Design the bracket that carries one roller pair beside a wafer carriage; 300 a year. A fixed roller bears under the carriage's rail, and a sprung rocker presses a second one from above.

Datum: the support plate's vertical seat, its underside, and the axis of a 3 mm dowel standing 5 mm out of the seat at 5 mm height. The seat is 8 mm high and runs from 19 mm before the dowel to 5 mm past it. An M4 thread lies 14 mm before the dowel, at 4.5 mm height.

The fixed roller's M4 axle screw enters from the seat's side, 15 mm past the dowel at 5 mm height, and must be adjustable by ±0.2 mm in height. It carries up to 220 N down. The rocker is 9 mm wide, outward from the seat's plane, and 41 mm long, from 19 mm before the dowel to 22 mm past it, its underside at 15.5 mm. It swings on a shoulder screw with M3 thread, its shoulder 5 mm thick and 10 mm long, 2 mm past the dowel at 20 mm height. Its 6 mm spring stands 14 mm before the dowel, from 10.5 mm height. The carriage passes 34.5 mm up.

The dowel doubles as the adjuster. The block turns on it until the fixed roller touches the rail, and one M4 screw then locks it. That screw has a 4.5 mm hole, so its 0.25 mm of play, 14 mm from the dowel, gives 0.27 mm at the roller.

Under load, 220 N x 15 mm / 14 mm = 236 N must be held by friction at the screw. At a coefficient of 0.15 that takes 1.6 kN; an M4 at 2 N m gives about 2.5 kN.

The block is milled from 6061-T6, 14 x 41 x 26 mm. Its lower part is full width up to 15 mm, half a millimetre under the rocker. Above, a 4.9 mm wall stands beside the rocker with 0.1 mm of play and takes the pivot's thread. The shoulder sinks 0.8 mm into that wall. At the screw's end the block drops to a heel 8.5 mm thick and 11.5 mm high, with a 1 mm deep pocket for the spring.

CAD program (CadQuery, mm):

```python
"""Right roller block. x = 0 is the seat's plane and z = 0 the support plate's underside;
y = 0 is the block's roller end, 22 mm past the dowel."""

import cadquery as cq

SUPPORT_Z = 195
RELIEF = 0.5
DOWEL_D = 3
DOWEL_L = 10
DOWEL_DEPTH = DOWEL_L / 2 + 0.5
OUTRIGGER_W = 14
OUTRIGGER_L = 41
OUTRIGGER_H = 26
HEEL_L, HEEL_W, HEEL_H = 10, 8.5, 11.5
HEEL_Y = HEEL_L / 2 - OUTRIGGER_L
OUTRIGGER_SCREW = (HEEL_Y, 4.5)
OUTRIGGER_DOWEL = (-22, 5)
ROLLER_BEARING = (4, 11, 4)
ROLLER_Y = -7
ROCKER_W, ROCKER_Z, ROCKER_PIVOT_Y = 9, 15.5, -20
PIVOT_D = 5
PIVOT_L = 10
ROCKER_FLOAT = 0.1
ROCKER_SPRING_Z = HEEL_H - 1
ROCKER_POCKET_D = 6.5
SIDE_RAIL_Z = 205.5
TREAD_T = 4
ROLLERS_Z = (SIDE_RAIL_Z - SUPPORT_Z - ROLLER_BEARING[1] / 2, SIDE_RAIL_Z - SUPPORT_Z + TREAD_T + ROLLER_BEARING[1] / 2)
PITCH = {2: 0.4, 2.5: 0.45, 3: 0.5, 4: 0.7, 5: 0.8, 6: 1, 8: 1.25}
CLEARANCE = {2: 2.2, 2.5: 2.9, 3: 3.4, 4: 4.5, 5: 5.5}


def drill(body, place, d, depth):
    """Drills along X from the face at x = 0, at place (y, z)."""
    return body.copyWorkplane(cq.Workplane("YZ")).moveTo(*place).circle(d / 2).cutBlind(depth)


def tap(body, place, size, depth, through=False):
    """Tapped holes; a blind one is drilled three pitches deeper."""
    body = drill(body, place, size, depth)
    if not through:
        body = drill(body, place, size - PITCH[size], depth + 3 * PITCH[size])
    return body


def dowel_hole(body, place, d=DOWEL_D):
    """Blind reamed holes; the drill goes deeper than the reamer."""
    body = drill(body, place, d, DOWEL_DEPTH)
    return drill(body, place, DOWEL_D - 0.2, DOWEL_DEPTH + 1)


def roller_block():
    """The block is swung on its dowel until the fixed roller bears under the tread, and is then screwed tight."""
    wall_x, ledge_z = ROCKER_W + ROCKER_FLOAT, ROCKER_Z - RELIEF
    body = (
        cq.Workplane("XZ")
        .polyline([
            (0, 0),
            (OUTRIGGER_W, 0),
            (OUTRIGGER_W, OUTRIGGER_H),
            (wall_x, OUTRIGGER_H),
            (wall_x, ledge_z),
            (0, ledge_z),
        ])
        .close()
        .extrude(OUTRIGGER_L - HEEL_L)
    )
    # The heel takes the mounting screw and seats the rocker's spring
    heel = (
        cq.Workplane("XZ", origin=(0, HEEL_L - OUTRIGGER_L, 0))
        .rect(HEEL_W, HEEL_H, centered=False)
        .extrude(HEEL_L)
    )
    body = body.union(heel)
    body = tap(body, (ROLLER_Y, ROLLERS_Z[0]), 4, 8)
    body = tap(body, (ROCKER_PIVOT_Y, ROLLERS_Z[1]), 3, OUTRIGGER_W, through=True)
    body = drill(body, (ROCKER_PIVOT_Y, ROLLERS_Z[1]), PIVOT_D, PIVOT_L - ROCKER_FLOAT)
    body = drill(body, OUTRIGGER_SCREW, CLEARANCE[4], HEEL_W)
    body = dowel_hole(body, OUTRIGGER_DOWEL)
    pocket = (
        cq.Workplane("XY", origin=(ROCKER_W / 2, HEEL_Y, ROCKER_SPRING_Z))
        .circle(ROCKER_POCKET_D / 2)
        .extrude(OUTRIGGER_H)
    )
    return body.cut(pocket)


result = roller_block()
```
